A player stops the melody strings of a fretless dulcimer against this surface with a finger or a stick, and slides along it. The datum is the face of the nut, at the level of the soundbox top.

- The nut is 89 mm wide. The board starts against it and is glued to the 3 mm top.
- At 278.5 mm it meets an ornamental end piece that will be matched to its width and height and carries the surface on past the octave.
- Eight strings span 80.5 mm. They are 12.3 mm above the top at the nut and 17.6 mm at the bridge, 578 mm away.
- Open strings must not touch it. At the octave, pressing may raise a 0.36 mm D4 string (92 N) by at most 15 cents.
- 40 boards a year.

Height decides this part. At 12 mm the board clears the strings by 0.3 mm at the nut, and at the octave they stand 2.95 mm above the surface. Pressing that far sharpens the note by about 10 cents. A 10 mm board would make it 4.95 mm and, by the square of the height, 28 cents.

I make it of mahogany, sawn from planed board to 278.5 x 89 mm. It matches the nut's width and leaves 4 mm outside the outer strings. Steel will wear it in time, but with no frets it can be sanded level again.

The long upper edges are rounded 1 mm for the hand. Two lines, 46 mm long and 0.4 mm deep, are scribed under the melody strings at 61 and 267.5 mm from the nut.

The part in CadQuery (millimetres):

```python
"""Fingerboard.

Y = 0 is the end away from the nut, whose face is at Y = 278.5; Z = 0 is the soundbox top.
NECK_Y, NUT_Y, BOARD_Y and MARKS are stations along the soundbox, counted toward the nut from near its tail.
"""

import cadquery as cq

NECK_Y, NECK_W = 785, 89
EDGE_R = 1
BOARD_T = 12
BOARD_Y = 500.5
MARKS, MARK_L, MARK_DEPTH = (511.5, 718), 46, 0.4  # lines scribed under the melody strings
NUT_T = 6
NUT_Y = NECK_Y - NUT_T

board = (
    cq.Workplane("XY")
    .box(NECK_W, NUT_Y - BOARD_Y, BOARD_T, centered=(True, False, False))
    .faces(">Z")
    .edges("|Y")
    .fillet(EDGE_R)
)
marks = (
    cq.Workplane("YZ", origin=(-NECK_W / 2, 0, 0))
    .pushPoints([(y - BOARD_Y, BOARD_T) for y in MARKS])
    .polygon(4, 2 * MARK_DEPTH)
    .extrude(MARK_L)
)

result = board.cut(marks)
```
